Presses on the floor of a tool holder's dovetail to lock it. Distances run outward from the tool post's axis.

- Pocket in the post: 22.8 × 34.8 mm, corners R5.9, floor at 32.9. It stops the pad turning.
- Plunger behind: a tenon 9.9 × 11.9 mm, corners R3 and 1.5 mm high, on a 13.93 mm stem. The tenon's end moves between 34.4 and 36.6.
- M5 × 10 socket cap screw into the plunger, head 8.5 mm across and 5 mm high. It must never touch the holder.
- With the tenon's end at 34.72 the pad's face must lie below 42, so that holders slide on. At full stroke it must reach at least 43.2.
- Push 9 kN against a steel holder, thousands of times.
- Chips and coolant.
- 6,000 a year.

Repeated pressing on steel calls for a hard face, so the pad is C45, milled from flat bar, hardened, and ground on both faces.

At 22.5 × 34.5 mm it fills the pocket with 0.15 mm of play all round and spreads 9 kN to about 14 MPa on the holder.

It is 8.5 mm thick with a mortise 1.3 mm deep for the tenon, so its face stands 7.2 mm beyond the tenon's end. That puts it at 41.92 when the holder slides on and at 43.8 at full stroke. Fully back, it clears the pocket's floor by 0.2 mm.

A counterbore 5.5 mm deep sinks the screw head 0.5 mm below the face. It leaves only 1.7 mm under the head, and 39 mm² of tenon backed by full thickness. There 9 kN gives 230 MPa, which the hardened steel carries.

CAD program (OpenSCAD, mm):

```openscad
// Pad. z = 0 is its back, on the plunger's side, not the post's axis; z runs outward to the face.

$fn = 96;

PAD_W = 22.5;
PAD_H = 34.5;
PAD_R = 5.75;
PAD_SINK_D = 11;
PAD_CBORE_D = 9.5;
PAD_CBORE_DEPTH = 5.5;
PAD_T = 8.5;
PAD_HOLE_D = 5.5;
// centres the pad, and holds the plunger while the screw is turned
TENON_W = 10;
TENON_H = 12;
TENON_R = 3;
MORTISE_DEPTH = 1.3;

eps = 0.01;

module rounded_rectangle(w, h, r) {
    offset(r = r)
        square([w - 2 * r, h - 2 * r], center = true);
}

module screw_hole() {
    sink_depth = (PAD_SINK_D - PAD_CBORE_D) / 2;  // 90 degree countersink

    translate([0, 0, -eps])
        cylinder(h = PAD_T + 2 * eps, d = PAD_HOLE_D);
    translate([0, 0, PAD_T - PAD_CBORE_DEPTH])
        cylinder(h = PAD_CBORE_DEPTH + eps, d = PAD_CBORE_D);
    translate([0, 0, PAD_T - sink_depth])
        cylinder(h = sink_depth + eps, r1 = PAD_CBORE_D / 2, r2 = PAD_SINK_D / 2 + eps);
}

difference() {
    linear_extrude(PAD_T)
        rounded_rectangle(PAD_W, PAD_H, PAD_R);
    translate([0, 0, -eps])
        linear_extrude(MORTISE_DEPTH + eps)
            rounded_rectangle(TENON_W, TENON_H, TENON_R);
    screw_hole();
}
```
